Background: a plastic hub carries the rotor of a mini centrifuge at 6,600 rpm. Plastic alone would not grip the steel motor shaft for long, so a core is wanted between the two.

Heights from the motor's front face:
- Shaft: 3.17 mm across, 16 mm long. A flat, 1.2 mm from the axis, runs along its last 7 mm.
- Cover: a 22 mm hole round the shaft, whose lip ends at 10.2 mm.
- Hub: moulded acetal, underside at 13.7 mm, with room for the core up to 19.5 mm. It must never turn or lift on the core.
- Screw heads on the motor reach 3.3 mm.

The core must run true and carry 36 N mm of stall torque and a 14 N upward pull. Service staff take it off the shaft with a hand key from the side, with the cover in place. Make 30,000 a year.

Running true is the first demand, so bore and outside are turned in one chucking. Free-cutting brass suits that and takes a small thread. The bore is 3.18 mm, 0.01 mm over the shaft.

Below the hub sits a collar, 11.5 mm across and 5.7 mm long, with a radial hole for an M3 set screw that bears on the flat. A 4 mm screw then ends 5.2 mm from the axis, inside the collar's 5.75 mm, so nothing sticks out at speed. The hole is 3.5 mm up the collar. With the collar's top against the hub, that is 11.5 mm above the motor, 1.3 mm over the cover's lip, enough for a thin key.

Above the collar a stub, 6 mm across and 5 mm long, goes into the hub, which is moulded round it. A knurl on the stub takes the torque. A smooth stub could turn in the hub: at its 3 mm radius the stall torque is a force of 12 N, which friction alone would have to hold, and acetal doesn't stick to brass. So the knurl is straight, with 31 teeth at 0.6 mm pitch, 0.25 mm deep and 6 mm over the crests. A groove 1.5 mm wide and 0.4 mm deep fills with plastic and takes the pull.

The part in build123d (millimetres):

```python
"""Hub insert. z = 0 is the collar's underside, 8 mm above the motor's front face."""

from build123d import *

UP = (Align.CENTER, Align.CENTER, Align.MIN)
COLLAR_D = 11.5
COLLAR_L = 5.7
STUB_D = 6
STUB_L = 5
INSERT_BORE = 3.18
INSERT_GROOVE = (1.5, 0.4)
KNURL_TEETH = 31  # 0.6 mm pitch
KNURL_DEPTH = 0.25
SET_SCREW_D = 3
SET_SCREW_H = 3.5


def insert_form():
    """A collar for the set screw, and a knurled stub that the hub is moulded round."""
    wide, deep = INSERT_GROOVE
    with BuildPart() as form:
        Cylinder(COLLAR_D / 2, COLLAR_L, align=UP)
        Cylinder(STUB_D / 2 - deep, COLLAR_L + wide, align=UP)
        with BuildSketch(Plane.XY.offset(COLLAR_L + wide)):
            Circle(STUB_D / 2)
            with PolarLocations(STUB_D / 2, KNURL_TEETH):  # squares on edge cut the knurl's 90 degree grooves
                Rectangle(KNURL_DEPTH * 2**0.5, KNURL_DEPTH * 2**0.5, rotation=45, mode=Mode.SUBTRACT)
        extrude(amount=STUB_L - wide)
    return form.part


with BuildPart() as core:
    add(insert_form())
    Hole(INSERT_BORE / 2)
    with Locations(Location((0, 0, SET_SCREW_H), (-90, 0, 0))):
        Cylinder(SET_SCREW_D / 2, COLLAR_D, align=UP, mode=Mode.SUBTRACT)

result = core.part
```
